- Closes the front of a belt-driven alternator, carries its front bearing and ties it to the engine.
- Datum: shaft axis; z runs rearward; angles start at the pivot.
- Bearing 40 × 12 mm at z 5 to 17, loaded with 781 N radially. A 4 mm plate behind it clamps its outer ring, drawn up by four M4 screws from the front at radius 27.5, at 45, 135, 225 and 315°.
- A 28 mm spacer turns ahead of the bearing.
- Stator core, 126.9 mm across, starts at z 31.5 and must be centred. Its live coil end fills radius 40.5 to 59, z 16 to 29.
- Four M5 bolts from behind at radius 68, at the same angles, end at z 26.
- M12 pivot at radius 87.5, 0°, and M8 strap bolt at 180°; both mating faces at z 15.
- A fan turning ahead of z −4.5 draws the cooling air out through this part.
- 20,000 a year.

At 20,000 a year, with vents, arms and seats in one piece, I die-cast it in A380 and machine only the seats, mating faces and holes.

The bearing seat stops at a lip with a 31 mm opening, which clears the spacer. The hub is faced at z 16.8, so the ring stands 0.2 mm proud and the plate grips it. The stator seat is 127 mm across and 10.5 mm deep, with about 4 mm of wall round it. Both seats have a lead-in and are bored in one chucking.

Four 16 mm spokes carry the hub. Channels in them sink the plate screws' heads, and the four windows between them pass the air. Eight side vents open along the die's pull.

The bolt bosses are tapped from the rim at z 42, so each M5 has about 16 mm of thread in aluminium. Foot and ear are 16.5 mm thick at their holes and cored out from behind.

The part in build123d (millimetres):

```python
"""Front housing."""

from functools import cache
from math import radians, sin, tan
from build123d import *

BODY_R, ROOM_R = 67.5, 62
FRONT_RIM = 42
DRAFT = 1.5
CORE_DRAFT = 2.5
STOCK = 0.5
LEAD_IN, LEAD_IN_ANGLE = 0.5, 30  # at the mouth of every seat
BOLT_R = 68
BOLT_ANGLES = (45, 135, 225, 315)
BOSS_R = 8
BOSS_FRONT = 18.5
LUG_R = 87.5  # from the shaft to the pivot and to the ear's hole
FOOT_R, FOOT_HOLE, FOOT_SPREAD, LEG_GROOVE = 13.5, 13, 36, 9.5  # takes an M12 pivot bolt
EAR_R, EAR_HOLE, EAR_SPREAD = 12.5, 9, 28  # takes an M8 clamp bolt
LUG_T, LUG_ROOT, PAD_H = 13.5, 52, 1.5
FRONT_PAD = LUG_T + PAD_H
FRONT_EYES = (LUG_R, FOOT_R, FOOT_HOLE), (-LUG_R, EAR_R, EAR_HOLE)
VENT_W, NOTCH_IN = 9, 60
FRONT_VENTS = (10, 23), 60, 29.5, 0, DRAFT  # degrees from the middle of a side, inner radius, from z, to z, draft
RING_R, HUB_R, HUB_FRONT, SPOKE_W, CHANNEL_W, CHANNEL_FLOOR = 53, 24.5, 1.5, 16, 10, 8
THROAT_R = 46.5  # the cone that leads the air to the fan
FRONT_BEARING, FRONT_BEARING_Z = (17, 40, 12, 24.4), 5
FRONT_LIP_D = 31
PLATE_Z = FRONT_BEARING_Z + FRONT_BEARING[2]
PLATE_SCREW_R = 27.5
FRONT_HUB = PLATE_Z - 0.2  # the outer ring stands proud, so that the plate clamps it
STATOR_R = 63.5
STACK_Z = 31.5
TAP_DRILL = {3: 2.5, 4: 3.3, 5: 4.2, 6: 5}
UP = (Align.CENTER, Align.CENTER, Align.MIN)


def slope(angle):
    return tan(radians(angle))


def around(r, angles, z=0):
    """Places on a circle, each with its X pointing outward."""
    return [Rot(Z=a) * Pos(r, 0, z) for a in angles]


def outline(points, plane=Plane.XY):
    """A face through (u, v) corners; (u, v, radius) is a rounded one."""
    with BuildSketch(plane) as face:
        with BuildLine():
            Polyline([p[:2] for p in points], close=True)
        make_face()
        for u, v, radius in (p for p in points if len(p) == 3):
            fillet(face.vertices().sort_by_distance((u, v, 0))[0], radius)
    return face.sketch


def mirrored(half):
    """A face that is symmetric about X, from the corners of one half."""
    return outline([(x, -y, *radius) for x, y, *radius in half if y] + half[::-1])


def turned(*points):
    """The solid of revolution of an (r, z) section."""
    with BuildPart() as body:
        revolve(outline(points, Plane.XZ), Axis.Z)
    return body.part


def drafted(sketch, start, end, angle, edge=0):
    """The sketch, true at z = start, drawn to z = end; it narrows by angle (widens, if negative), and its far edge is rounded."""
    way = 1 if end > start else -1
    with BuildPart() as body:
        extrude(Pos(Z=start) * sketch, abs(end - start), dir=(0, 0, way))
        sides = [f for f in body.faces() if abs(f.normal_at().Z) < 0.5]
        draft(sides, Plane((0, 0, start), z_dir=(0, 0, way)), angle)
        if edge:
            fillet(body.faces().sort_by(Axis.Z)[-(way > 0)].edges(), edge)
    return body.part


def peg(d, start, end, angle, edge=0):
    with BuildSketch() as disc:
        Circle(d / 2)
    return drafted(disc.sketch, start, end, angle, edge)


def seat(d, mouth, floor):
    """A bore from z = mouth to floor, with a lead-in."""
    lead = LEAD_IN / slope(LEAD_IN_ANGLE) * (1 if floor > mouth else -1)
    return turned((0, mouth), (d / 2 + LEAD_IN, mouth), (d / 2, mouth + lead), (d / 2, floor), (0, floor))


def bar(inner, outer, width, corner):
    """A rounded rectangle along X."""
    return mirrored([(inner, width / 2, corner), (outer, width / 2, corner)])


def vee(tip_r, spread, root):
    """A lug's outline: two flanks that pass tip_r from its hole, spread to the body and turn in there."""
    apex = LUG_R + tip_r / sin(radians(spread))
    half = (apex - root) * slope(spread)
    return mirrored([(root - 10, half - 10), (root, half, 4), (apex, 0, tip_r)])


def leg_gap():
    """The opening between a foot's legs."""
    return mirrored([(48, 20.5), (66, 20.5, 3), (77, 12.5, 1), (73.5, 4, 5)])


def boss_outline():
    """A through-bolt's boss, which flares into the body's wall."""
    with BuildSketch() as boss:
        with BuildLine():
            crown = CenterArc((BOLT_R, 0), BOSS_R, -80, 160)
            flare = JernArc(crown @ 1, crown % 1, 4, -55)
            Polyline(flare @ 1, (ROOM_R - 4, (flare @ 1).Y), (ROOM_R - 4, -(flare @ 1).Y), ((flare @ 1).X, -(flare @ 1).Y))
            mirror(flare, Plane.XZ)
        make_face()
    return boss.sketch


def side_vents(angles, inner, start, end, angle):
    """Two pairs of vents on each side, open along the pull; their flare rounds the ribs between them."""
    half = [(inner, VENT_W / 2, 0.5), (BODY_R - 2, VENT_W / 2, 3.5), (BODY_R + 1, VENT_W / 2 + 4)]
    vent = drafted(mirrored(half), start, end, -angle)
    return [p * vent for p in around(0, [side + way * a for side in (90, 270) for way in (-1, 1) for a in angles])]


def leg_groove(side, length, back, floor):
    """Cores out a foot's leg from behind."""
    place = Pos(LUG_R, 0) * Rot(Z=180 - side * FOOT_SPREAD) * Pos(0, -side * LEG_GROOVE)
    return place * drafted(bar(6.5, 6.5 + length, 3.6, 1.5), back, floor, CORE_DRAFT)


def bolt_cores(drill, face, other_face):
    """Tapered pins that core the through-bolts' bosses half way."""
    return [p * peg(drill - 0.3, face, (face + other_face) / 2, CORE_DRAFT) for p in around(BOLT_R, BOLT_ANGLES)]


@cache
def front_lugs():
    """Foot and ear, drawn through to the rim: their flanks carry the die's stepped parting."""
    foot = drafted(vee(FOOT_R + 1, FOOT_SPREAD, LUG_ROOT), FRONT_RIM, 0.5, DRAFT, 1.5)
    ear = drafted(vee(EAR_R + 1, EAR_SPREAD, LUG_ROOT), FRONT_RIM, 0.5, DRAFT, 1.5)
    return [foot, Rot(Z=180) * ear]


def front_pockets():
    """They core out ear and foot from behind."""
    ear = mirrored([(-78.5, 5, 5), (-87, 10.5, 1), (-65, 23.5, 1), (-69.5, 8, 10)])
    return [drafted(ear, FRONT_PAD + STOCK, 6.5, CORE_DRAFT), *(leg_groove(side, 31, FRONT_PAD + STOCK, 4.5) for side in (1, -1))]


def front_gap():
    return drafted(leg_gap(), LUG_T + 2.5, 0, -DRAFT)


@cache
def front_room():
    """The inside of the front housing, as cast."""
    bore, step, hub = FRONT_BEARING[1] / 2 - 0.3, STACK_Z + STOCK, FRONT_HUB + STOCK
    floor, lip = FRONT_BEARING_Z + STOCK, FRONT_LIP_D / 2 - 0.3
    return turned((0, HUB_FRONT), (lip - 0.3, HUB_FRONT), (lip, floor), (bore - 0.5, floor), (bore, hub), (33, hub), (33.5, 12.5, 1), (54.5, 11, 1),
                  (56, 5, 1), (ROOM_R - 1, 5, 1), (ROOM_R, step), (STATOR_R - 0.6, step), (STATOR_R - 0.3, FRONT_RIM), (0, FRONT_RIM))


@cache
def front_openings():
    """The steel of the outer die half that opens the front housing's windows."""
    with BuildSketch() as quarter:
        Circle(RING_R)
        Circle(HUB_R, mode=Mode.SUBTRACT)
        with Locations((SPOKE_W / 2, SPOKE_W / 2)):
            Rectangle(RING_R, RING_R, align=Align.MIN, mode=Mode.INTERSECT)
        fillet(quarter.vertices(), 3)
    cone = turned((RING_R + 1, 1.5), (THROAT_R, 12), (THROAT_R - 0.5, PLATE_Z + 3), (RING_R + 1, PLATE_Z + 3))
    window = drafted(quarter.sketch, 0, PLATE_Z + 2, CORE_DRAFT) - cone
    notch = drafted(bar(NOTCH_IN, 72, 8, 1.5), BOSS_FRONT, 0, -CORE_DRAFT)
    drain = drafted(bar(NOTCH_IN - 1, 64, 4.5, 1), 11, 0, -CORE_DRAFT)
    return ([p * window for p in around(0, BOLT_ANGLES)] + [p * notch for p in around(0, BOLT_ANGLES)]
            + [p * drain for p in around(0, (-10, 10))] + bolt_cores(TAP_DRILL[5], BOSS_FRONT, FRONT_RIM)
            + [Pos(x, 0) * peg(hole - STOCK, -PAD_H, FRONT_PAD + STOCK, CORE_DRAFT) for x, _, hole in FRONT_EYES])


@cache
def front_casting():
    nose_r = BODY_R - FRONT_RIM * slope(DRAFT)
    recess = drafted(outline([(-59, 2, 1.5), (-76.5, 2, 1.5), (-78.5, 12.5, 1.5), (-54, 25.5, 1.5)]), 0, 3, 15)
    with BuildPart() as lugs:
        add(front_lugs())
        add(turned((BODY_R + 0.7, LUG_T, 1.5), (110, LUG_T), (110, FRONT_RIM), (BODY_R + 0.2, FRONT_RIM)), mode=Mode.SUBTRACT)
        add(front_gap(), mode=Mode.SUBTRACT)
        add([recess, recess.mirror(Plane.XZ)], mode=Mode.SUBTRACT)
        for x, r, _ in FRONT_EYES:
            with Locations((x, 0)):
                add([peg(2 * r - 0.2, LUG_T, -PAD_H, DRAFT, 0.8), peg(2 * r - 0.2, LUG_T, FRONT_PAD + STOCK, DRAFT)])
    with BuildPart() as housing:
        add(turned((0, HUB_FRONT), (19, HUB_FRONT), (23, 4), (46, 4), (49.5, 1), (RING_R, 1), (RING_R + 0.3, 0), (RING_R + 4.5, 0),
                   (RING_R + 5, 2.5), (nose_r, 2.5, 7.5), (BODY_R, FRONT_RIM), (0, FRONT_RIM)))
        add(side_vents(*FRONT_VENTS), mode=Mode.SUBTRACT)
        add(lugs.part - peg(2 * RING_R + 2, 0, FRONT_RIM, 0.1))
        with Locations(around(0, BOLT_ANGLES)):
            add(drafted(boss_outline(), FRONT_RIM, BOSS_FRONT, DRAFT, 0.8))
            add(drafted(bar(22, RING_R - 0.5, CHANNEL_W, 3), CHANNEL_FLOOR, 0, -CORE_DRAFT), mode=Mode.SUBTRACT)
        add([front_room(), *front_pockets(), *bolt_cores(TAP_DRILL[5], FRONT_RIM, BOSS_FRONT)], mode=Mode.SUBTRACT)
        add(front_openings(), mode=Mode.SUBTRACT)
    return housing.part


with BuildPart() as housing:
    add(front_casting())
    for d, z in ((FRONT_LIP_D, 0), (70, FRONT_HUB)):
        with Locations((0, 0, z)):
            Cylinder(d / 2, 10, align=UP, mode=Mode.SUBTRACT)
    add([seat(FRONT_BEARING[1], FRONT_HUB, FRONT_BEARING_Z), seat(2 * STATOR_R, FRONT_RIM, STACK_Z)], mode=Mode.SUBTRACT)
    for x, _, hole in FRONT_EYES:
        with Locations((x, 0, FRONT_PAD)):
            Cylinder(FOOT_R, 2, align=UP, mode=Mode.SUBTRACT)
            Hole(hole / 2)
    with Locations(around(BOLT_R, BOLT_ANGLES)):
        Hole(5 / 2)  # M5
    with Locations(around(PLATE_SCREW_R, BOLT_ANGLES)):
        Hole(4.5 / 2)

result = housing.part
```
